A foundry robot stands on a welded stand with four legs. This part closes the stand at the top and carries the robot. Positions are from the robot's vertical axis.

- Robot foot: 380 × 368 mm, flat, held by four M16 bolts at (±143, ±150) that enter from above.
- Two 12 mm dowels at (−160, 108) and (160, −108) locate the foot, and stand 10 mm deep in this part.
- Legs: square tubes of 90 mm, centred at (±138, ±128), welded on from below.
- Screws and a drain plug under the robot, within 70 mm of the axis, must be reachable from below.
- Load: 2,450 N m of tilting moment in either direction.
- Wet foundry floor; people handle the stand's edges.
- 300 a year.

The robot needs a flat face, but welding four legs to a plate pulls it out of flat. So I laser-cut the plate from 20 mm S235 and face it after welding, which leaves 19 mm. Threads and dowel holes are also made then, so they keep their places.

At 394 × 374 mm the plate stands 14 mm beyond the legs all round, room for a fillet weld. The bolts fall within the legs' sections, so their load passes almost straight down. The tilting moment puts 2,450 / 0.286 / 2 = 4.3 kN on each of two bolts, which is little for M16 in 18 mm of thread. The holes are tapped right through.

A 200 mm window in the middle gives a hand and a key access to the screws and the drain plug. It clears the legs' inner corners. The outside and the window are chamfered 0.5 mm on both faces, since hands meet them.

CAD program (OpenSCAD, mm):

```openscad
// Stand top.

$fn = 96;

EDGE_BREAK = 0.5;  // on cut edges that a hand meets
STAND_TOP = [394, 374];
STAND_CORNER = 5;
STAND_PLATE = 20;
STAND_SEAT = STAND_PLATE - 1;  // the top plate is faced after welding
STAND_WINDOW = 200;
FOOT_BOLT = 16;
FOOT_BOLTS = [for (x = [-143, 143], y = [-150, 150]) [x, y]];
FOOT_DOWEL = 12;
FOOT_DOWEL_DEPTH = 10;
FOOT_DOWELS = [[-160, 108], [160, -108]];
eps = 0.01;

// The plate, with its outside edges chamfered
module plate() {
    x = STAND_TOP[0] / 2 - STAND_CORNER;
    y = STAND_TOP[1] / 2 - STAND_CORNER;
    hull()
        for (i = [-x, x], j = [-y, y])
            translate([i, j, 0]) {
                cylinder(r = STAND_CORNER - EDGE_BREAK, h = STAND_SEAT);
                translate([0, 0, EDGE_BREAK])
                    cylinder(r = STAND_CORNER, h = STAND_SEAT - 2 * EDGE_BREAK);
            }
}

// The window, with both its edges chamfered
module window() {
    r = STAND_WINDOW / 2;
    rotate_extrude($fn = 360)
        polygon([
            [0, -eps],
            [r + EDGE_BREAK + eps, -eps],
            [r, EDGE_BREAK],
            [r, STAND_SEAT - EDGE_BREAK],
            [r + EDGE_BREAK + eps, STAND_SEAT + eps],
            [0, STAND_SEAT + eps]
        ]);
}

// A reamed hole down from z = 0, with the 118 degree point of its drill
module ream(d, depth) {
    drill = d - 0.2;
    drilled = depth + 0.5;
    point = drill / 2 / tan(59);
    rotate_extrude()
        polygon([
            [0, eps],
            [d / 2, eps],
            [d / 2, -depth],
            [drill / 2, -depth],
            [drill / 2, -drilled],
            [0, -drilled - point]
        ]);
}

difference() {
    plate();
    window();

    // dowels
    for (p = FOOT_DOWELS)
        translate([p[0], p[1], STAND_SEAT])
            ream(FOOT_DOWEL, FOOT_DOWEL_DEPTH);

    // robot foot
    for (p = FOOT_BOLTS)
        translate([p[0], p[1], -eps])
            cylinder(d = FOOT_BOLT, h = STAND_SEAT + 2 * eps);
}
```
